The seconds pointer of a mantel clock sits on the foremost shaft of the movement. Distances are measured back from the shaft's tip.
- The shaft is 1.2 mm thick and steps 6° each second.
- The minute hand's pipe ends 2.4 mm behind the tip and turns separately; keep 0.5 mm clear.
- An 8 mm cap is glued to the front of the part. Its recess for the tip is 1.4 mm wide and 0.9 mm deep.
- The hour marks lie between radii of 34.5 and 50 mm. The point should end among them, inside a bezel of 55.3 mm radius.
- The motor is weak: out-of-balance weight may load the shaft with 15 µN m at most.
- It must stay put on the shaft for years, yet go on by hand pressure.
- Gold colour, 6,000 a year.

A thin stamping is the cheap and light answer. I use 0.3 mm brass, gilded, with a collar drawn from the same sheet, so there is no separate bush.

The collar is 0.5 mm long, which gives 0.8 mm of grip with the sheet. Its bore is 1.16 mm, 0.04 mm under the shaft. With its front 0.5 mm behind the tip, the hand leaves the tip room in the cap, and the collar ends 1.1 mm before the minute pipe.

The point reaches 47 mm, well into the marks. It tapers to 0.5 mm there, and the tail widens to 1.1 mm at 26 mm. This tail balances half of the pointer's moment. What remains is 0.88 g mm, or about 9 µN m, inside the limit. A tail for full balance would have to be longer or heavier, and the shaft doesn't need it.

A 6 mm disc round the collar gives the cap its glue face and disappears under it.

The part in CadQuery (millimetres):

```python
"""Second hand. z = 0 is the sheet's rear face, 0.8 mm behind the shaft's tip; +z points forward, to the cap."""

import cadquery as cq

NEEDLE_T = 0.3
NEEDLE_COLLAR = 0.5
NEEDLE_GRIP = 0.04
PIVOT_D = 1.2

needle = (
    cq.Workplane("XY")
    .polyline([(-26, -0.55), (47, -0.25), (47, 0.25), (-26, 0.55)])
    .close()
    .extrude(NEEDLE_T)
)
disc = cq.Workplane("XY").circle(3).extrude(NEEDLE_T)
collar = (
    cq.Workplane("XY")
    .circle((PIVOT_D - NEEDLE_GRIP + NEEDLE_T) / 2)
    .extrude(-NEEDLE_COLLAR)  # drawn collar
)
bore = (
    cq.Workplane("XY", origin=(0, 0, -NEEDLE_COLLAR))
    .circle((PIVOT_D - NEEDLE_GRIP) / 2)
    .extrude(NEEDLE_COLLAR + NEEDLE_T)
)

result = needle.union(disc).union(collar).cut(bore)
```
